A steering crank turns on a pin whose round foot, 90 in diameter, is welded under the middle of a box beam. At full lock the crank tips the pin lengthwise to the beam with 2.5 kN m. The beam's lower flange is only 12 thick and would flex at that weld. Stiffen it from inside, on both sides of the pin's axis: two pieces per cart, 120 a year.

Inside, the box is 130 between webs and 78 between flanges. A round trunnion, 75 in diameter, crosses it from web to web directly above the pin, at mid-height. Long welds run in the lower corners. The upper flange, also 12 thick, goes on last. It may be slotted, but after that nobody can reach inside. The load reverses with every turn of the steering.

The moment should leave the thin flange where the foot's weld brings it in. A plate across the box can stand right there: 20 mm thick and centred 50 from the axis, it covers 40 to 60, over the foot's rim at 45, and clears the trunnion by 2.5 mm.

Each plate takes 2.5 kN m / 100 mm = 25 kN, half of it to each web. The plate is 130 x 78, with its corners cut off by 10 mm to clear the long welds, so 58 mm of edge stays on each web: 12.5 kN / (58 x 20) = 11 MPa.

The lower flange and webs are welded while the box is open. For the upper flange the plate has a tab, 60 wide and 6 high. It stands halfway into a slot in that flange, and the rest of the slot is filled with weld from outside. It is plasma cut from S355.

CAD program (build123d, mm):

```python
"""Rocker diaphragm. Hands the crank pin's moment, 2.5 kN m at full lock, to both webs and the top flange. It is welded to low flange and webs while the box is open."""

from build123d import *

WEB_T = 20
RIB_T = 12
SNIPE = 20
ROCKER_H = 110
ROCKER_IN = 65
ROCKER_INSET = 4
BRACE_TAB = 60
ROCKER_CLEAR = ROCKER_H - 2 * (ROCKER_INSET + RIB_T)  # between the flanges

with BuildPart() as plate:
    with BuildSketch() as outline:
        Rectangle(2 * ROCKER_IN, ROCKER_CLEAR)
        chamfer(outline.vertices(), SNIPE / 2)  # clears the long welds
        Rectangle(BRACE_TAB, (ROCKER_CLEAR + RIB_T) / 2, align=(Align.CENTER, Align.MIN))
    extrude(amount=WEB_T)

result = plate.part
```
